Background: a small 3 V motor drives a toy's walking gear through a right angle. This gear sits on the motor's shaft.

Distances run along the shaft from the motor's face, in mm.

- Shaft: steel, knurled, 2 across, ending at 9. A boss 6.1 across surrounds it up to 1.6.
- Mate: an acetal crown gear with 28 teeth to suit module 0.5. Its axis crosses the shaft's at 12.5. Its teeth lie from 4.5 to 5.9; their tips are 1.75 from the shaft's axis and their roots 2.9.
- The crown gear must turn 3.5 times slower than the motor.
- On the side away from the crown's teeth another wheel passes 3.1 from the shaft's axis.
- Speed 9,000 rpm loaded, 12,000 free; torque up to 0.85 mN m.
- Greased, indoors, and as quiet as possible.
- 100,000 a year.

A ratio of 3.5 to a 28-tooth crown leaves 8 teeth. So few would be undercut, so the profile is shifted outward by 0.3 module. A full-depth rack would ask for 1 - 8 sin² 20°/2 = 0.53, which leaves the tips almost sharp. Here 0.3 will do: undercut begins where the mate reaches nearer to the axis than 2 cos² 20° = 1.77 mm, and the crown's tips pass that by only 0.02 mm. The tips come to 5.2 mm across: 0.3 mm short of the crown's roots and 0.5 mm clear of the wheel on the other side.

The load is small, 0.85/2 = 0.4 N at the teeth, but the speed is high. PA6 is tough and quiet, and runs well against acetal.

The bore is 1.97 mm, a light press on the knurled shaft. Only about 0.5 mm of nylon remains between bore and tooth root, so a tighter fit would risk splitting it. Grip comes from length instead: 4.6 mm, which fits between boss and shaft end and more than covers the crown's 1.4 mm of teeth.

It is injection moulded in a wire-cut tooth insert. The gate sits at the end of a tooth that the crown never touches.

CAD program (build123d, mm):

```python
"""Motor pinion. Z runs along the shaft, away from the motor; z = 0 is the pinion's near end, 3.4 mm from the motor's face."""

import math
from build123d import *

def polar(at, length, degrees):
    return at[0] + length * math.cos(math.radians(degrees)), at[1] + length * math.sin(math.radians(degrees))


MODULE = 0.5
SHIFT = 0.3
BACKLASH = 0.06
Z_MOTOR = 8
PINION_L = 4.6
MOTOR_SHAFT_D = 2


def tan(degrees):
    return math.tan(math.radians(degrees))


def toothed(teeth, shift, z0, z1):
    """A spur gear before its bore, one tooth on +X. Each flank is a single arc, within 0.02 mm of the involute."""
    pitch, origin = MODULE * teeth / 2, (0, 0)
    base, tip, root = pitch * math.cos(math.radians(20)), pitch + MODULE * (shift + (0.9 if teeth < 12 else 1.15)), pitch - MODULE * (1.25 - shift)
    involute = lambda r: math.tan(a := math.acos(min(base / r, 1))) - a
    half = lambda r: math.degrees((MODULE * (math.pi / 2 + 2 * shift * tan(20)) - BACKLASH) / (2 * pitch) + involute(pitch) - involute(r))
    radii, edges = (root, (max(root, base) + tip) / 2, tip), []
    for k in range(teeth):
        at = 360 * k / teeth
        up, down = ([(*polar(origin, r, at + way * half(r)), z0) for r in radii] for way in (-1, 1))
        edges += [Edge.make_three_point_arc(*up), Edge.make_line(up[-1], down[-1]), Edge.make_three_point_arc(*down[::-1]),
                  Edge.make_line(down[0], (*polar(origin, root, at + 360 / teeth - half(root)), z0))]
    return Solid.extrude(Face(Wire(edges)), (0, 0, z1 - z0))


with BuildPart() as pinion:
    add(toothed(Z_MOTOR, SHIFT, 0, PINION_L))
    Cylinder(MOTOR_SHAFT_D / 2 - 0.015, 2 * PINION_L, mode=Mode.SUBTRACT)

result = pinion.part
```
